Chips and fingers must not get in at the front of a gantry loader's table bed, where two bars end side by side with an open ball screw between them. The bars are 44.45 mm wide and 44 mm high, with centres at x ±142 mm from the bed's middle. Each has two M6 threads in its underside, 11 mm either side of its centre and 13 mm back from its front end. The bars stand 33 mm out from the base, so only that much of their underside can be reached from below. A table slides past 28 mm above the bars. The closing piece also ties the bars' ends together; otherwise it meets only knocks and coolant. Sixty are needed each year.

The shape wanted is an upright face with a ledge under the bars, which is a stock angle. I saw 6061 angle, 50.8 x 31.75 x 6.35 mm, to 328.45 mm, the full width over both bars. It is then countersunk and anodised. No folding or milling is needed. But 6061 angle comes with a rounded root, which I draw at 6.35 mm in radius, as much as its thickness. Square lower edges on the bars would ride on it and hold the angle 1.9 mm off both their ends and their undersides. So I ask the bars' designer for a 6.5 mm chamfer at 45 degrees on each bar's lower front edge, which clears a root radius of up to 6.5 mm. It stops 3.5 mm short of the M6 threads. The bars are still drawn without it, and the angle can't seat until they have it.

The long leg covers the bar ends and finishes 0.45 mm above them, well below the table. The short leg reaches 25.4 mm back under the bars, inside the 33 mm that can be reached.

Four M6 screws go up through the short leg, so the front face has no heads on it. They are countersunk, which leaves the underside smooth.

With two screws in each bar, the angle also keeps the front ends at their spacing.

The model, in CadQuery:

```python
"""Bed end, the way up that it is mounted: x = 0 is the bed's middle, y = 0 the angle's front face, 6.35 mm ahead of the bars' ends, and z = 0 its underside, 6.35 mm below theirs; +y is back."""

import cadquery as cq

STRAP_T = 6.35
CLEAR = {3: 3.4, 4: 4.5, 5: 5.5, 6: 6.6, 8: 9, 12: 14}
SUNK_HEAD = {3: (6.72, 2), 4: (8.96, 2.5), 6: (13.44, 4)}  # ISO 10642: head, key


def row(count, pitch):
    return [(k - (count - 1) / 2) * pitch for k in range(count)]


BAR_W = 44.45
BAR_X = 142
BED_W = 2 * BAR_X + BAR_W
BED_END_HOLES = [(s * BAR_X + x, -5) for s in (-1, 1) for x in row(2, 22)]
ANGLE_H, ANGLE_FOOT, ANGLE_SCREW_IN = 50.8, 31.75, 13
ANGLE_ROOT_R = 6.35  # as the stock comes; a 6.5 mm chamfer on the bars' lower front edges clears it
ANGLE_HOLES = [(x, -STRAP_T - ANGLE_SCREW_IN) for x, _ in BED_END_HOLES]

t = STRAP_T
angle = (
    cq.Workplane("YZ")
    .polyline([(0, 0), (ANGLE_FOOT, 0), (ANGLE_FOOT, t), (t, t), (t, ANGLE_H), (0, ANGLE_H)])
    .close()
    .extrude(BED_W / 2, both=True)
    .edges(cq.selectors.NearestToPointSelector((0, t, t)))
    .fillet(ANGLE_ROOT_R)
    .faces("<Z")
    .workplane(origin=(0, 0, 0))
    .pushPoints(ANGLE_HOLES)
    .cskHole(CLEAR[6], SUNK_HEAD[6][0], 90)
)

result = angle
```
